A small indoor robot has a welded frame of 20 mm square aluminium tube. This upright joins the lower rail to the cross tube above it, near the back. We need 4 a year. Heights are from the lower rail's top face.

- The cross tube's underside is at 188.5 mm. It runs on outward past the post, and carries the deck's edge rail 124 mm from the post's middle.
- A 3 mm aluminium side plate is welded against the outer face, up to 90 mm.
- A 2 mm plastic cover lies flat on the rear face. One M5 screw holds it, in the middle of that face at 160 mm. The cover comes off for service, and nobody can reach inside the frame with a spanner.
- A stick-on cable clip, 18 mm wide, sits on the inner face at 115 mm.
- Worst load: 200 N down, from a child's foot on the deck or on the cover.

The post has to match the 20 mm tubes above and below, so I saw it from the same stock, 20 × 20 × 1.2 mm in 6063, which welds well. It is cut square to 188.5 mm to fill the gap. Its section is 90 mm², so 200 N straight down gives about 2 MPa. A foot on the deck's edge also bends it: 200 N × 124 mm is 24.8 N m, and if the post took all of that, its section modulus of 534 mm³ would give about 46 MPa more. Together that stays below the 65 MPa or so at which 6063-T6 yields beside a weld. So the load doesn't size it; the flat faces for plate, cover and clip do.

A 1.2 mm wall is too thin to tap for M5, and a loose nut can't be held inside. The post therefore takes a blind rivet nut, in a 7 mm hole drilled in a jig 160 mm from the lower end, in the rear wall only. The hole is countersunk to 8 mm so that the nut's head lies flush and the cover sits flat.

The part in CadQuery (millimetres):

```python
"""Rear post."""

import cadquery as cq

RIVET_NUT_HOLE, RIVET_NUT_HEAD = 7, 8  # M5, with a small countersunk head that lies flush
TUBE = 20
TUBE_WALL = 1.2
FRAME_Z = 40
REAR_SCREW_Z = 220
DECK_Z = 270
DECK_T = 1.5
FRAME_TOP = DECK_Z - DECK_T

POST_L = FRAME_TOP - FRAME_Z - 2 * TUBE

result = (
    cq.Workplane("XY")
    .rect(TUBE, TUBE)
    .rect(TUBE - 2 * TUBE_WALL, TUBE - 2 * TUBE_WALL)
    .extrude(POST_L)
    .copyWorkplane(cq.Workplane("YZ", origin=(TUBE / 2, 0, REAR_SCREW_Z - FRAME_Z - TUBE)))
    .cskHole(RIVET_NUT_HOLE, RIVET_NUT_HEAD, 90, depth=TUBE / 2)
)
```
